The rear handle of a small hand plane, for a bare hand.

- Datum: the top of the pad it stands on, at the centre of a round boss. The pad is 18 mm wide and runs from 13 mm behind to 45 mm ahead.
- The boss is 12 mm in diameter. Its top is square to the rod below, and so highest at the rear, 12.5 mm up. A pip 4 mm in diameter and 2.5 mm high stands 29 mm ahead.
- A 5 mm rod leaves the boss 1.5 mm ahead of centre and 9.5 mm up, leaning 22 degrees forward. A nut 9 mm across and 15 mm long clamps the handle 43 mm along it, and must sit below the surface.
- Ahead, an adjusting nut 21.5 mm across, its axis 17 mm up, comes back to 35 mm from the datum. The blade's back slopes at 45 degrees, from 94 mm ahead at pad level.
- Loads: 150 N forward and 100 N backward, about 42 mm up.
- Damp summers, dry winters.
- 1,500 a year.

Pulled backward, the handle tips about the pad's rear end and loads the rod with about 400 N. On the 34 mm² under the nut that is 12 MPa, so the wood must be dense: rosewood, varnished. The pressure is still to be tested.

I rout it from both faces of a board, 18.5 mm thick, with oval edges for the palm and a 2 mm round on top. The grain runs along the foot. The upright part is then short-grained, but the rod runs up through it and holds it in compression as far as the nut.

The front is hollowed for the fingers, and clears the adjusting nut by about 1.5 mm at its rearmost.

Below, a 12.3 mm socket fits over the boss and a 4.3 mm one over the pip, which keeps the handle from turning. The main socket is 13.5 mm deep, 1 mm more than the boss's highest point, so that the foot bears on its pad. The rod has a 5.5 mm bore and the nut a 9.2 mm one.

The part in CadQuery (millimetres):

```python
"""Tote, the rear handle. The origin lies 101 mm ahead of the datum and 4 mm below it; x points ahead, z up."""

import math

import cadquery as cq

pad_z = 4  # top of the pad, above the origin
tote_boss_x = -101
tote_boss_d = 12
pip_x = -72
pip_d = 4
rod_lean = 22
TOTE_ROD = cq.Plane(cq.Location((tote_boss_x + 1.5, 0, 13.5), (0, rod_lean, 0)))  # on top of its boss
tote_t, tote_round, tote_crown = 18.5, 13, 9.3
tote_back = ((-111, -4), 121, [(47, -73), (17.5, 91), (14, -55)])
tote_front = ((-53, -0.6), 111, [(14, 56), (90, -9), (14.5, -92), (200, -14.5)])
tote_top, tote_edge = [(-64, 54.5), (-87, 77.5), (-118, 88.2)], 2
tote_nut_seat, bore_d, socket_play, tote_socket, pip_socket = 43, 5.5, 0.3, 13.5, 3.5
barrel_d = 9
nut_play = 0.2
barrel_l = 15


def left(point, heading, distance):
    """The point moved square to the left of a heading."""
    a = math.radians(heading)
    return (point[0] - distance * math.sin(a), point[1] + distance * math.cos(a))


def flow(curve, aside=0):
    """Start, then middle and end of each of a chain of tangent arcs, or of its parallel to the left."""
    at, heading, arcs = curve
    points = [left(at, heading, aside)]
    for r, turn in arcs:
        r = math.copysign(r, turn)
        centre = left(at, heading, r)
        points.append(left(centre, heading + turn / 2, aside - r))
        heading += turn
        points.append(left(centre, heading, aside - r))
        at = left(centre, heading, -r)
    return points


def draw_arcs(wp, points):
    """Draw the arcs of a flow from the current point."""
    for middle, end in zip(points[1::2], points[2::2]):
        wp = wp.threePointArc(middle, end)
    return wp


back, front = flow(tote_back, 1), flow(tote_front, -1)
profile = draw_arcs(cq.Workplane("XZ").moveTo(*back[0]), back)
profile = profile.lineTo(front[-1][0], back[-1][1]).lineTo(*front[-1])
tote = draw_arcs(profile, front[::-1]).close().extrude(tote_t / 2, both=True)

# oval edges
oval = (
    cq.Sketch()
    .push([(1 - tote_round / 2, 0)])
    .rect(tote_round + 2, tote_t + 2)
    .push([(-tote_round, 0)])
    .ellipse(tote_round, tote_crown, mode="s")
    .reset()
)
for curve, out in ((tote_back, 1), (tote_front, -1)):
    (x, z), heading, _ = curve
    a = math.radians(heading)
    path = draw_arcs(cq.Workplane("XZ").moveTo(x, z), flow(curve))
    section = cq.Plane(
        origin=(x, 0, z),
        xDir=(-out * math.sin(a), 0, out * math.cos(a)),
        normal=(math.cos(a), 0, math.sin(a)),
    )
    tote = tote.cut(
        cq.Workplane(section).placeSketch(oval).sweep(path, transition="transformed", combine=False)
    )

# top and foot
tote = tote.intersect(
    cq.Workplane("XZ")
    .moveTo(*tote_top[0])
    .threePointArc(tote_top[1], tote_top[2])
    .lineTo(-125, tote_top[2][1])
    .lineTo(-125, pad_z)
    .lineTo(-50, pad_z)
    .close()
    .extrude(tote_t, both=True)
)
tote = tote.faces("%CYLINDER").edges().fillet(tote_edge)

for x, d, depth in ((tote_boss_x, tote_boss_d, tote_socket), (pip_x, pip_d, pip_socket)):
    tote = tote.cut(
        cq.Workplane("XY", origin=(x, 0, pad_z)).circle((d + socket_play) / 2).extrude(depth)
    )
tote = tote.cut(cq.Workplane(TOTE_ROD).circle(bore_d / 2).extrude(tote_nut_seat))
tote = tote.cut(
    cq.Workplane(TOTE_ROD)
    .workplane(offset=tote_nut_seat)
    .circle((barrel_d + nut_play) / 2)
    .extrude(2 * barrel_l)
)

result = tote
```
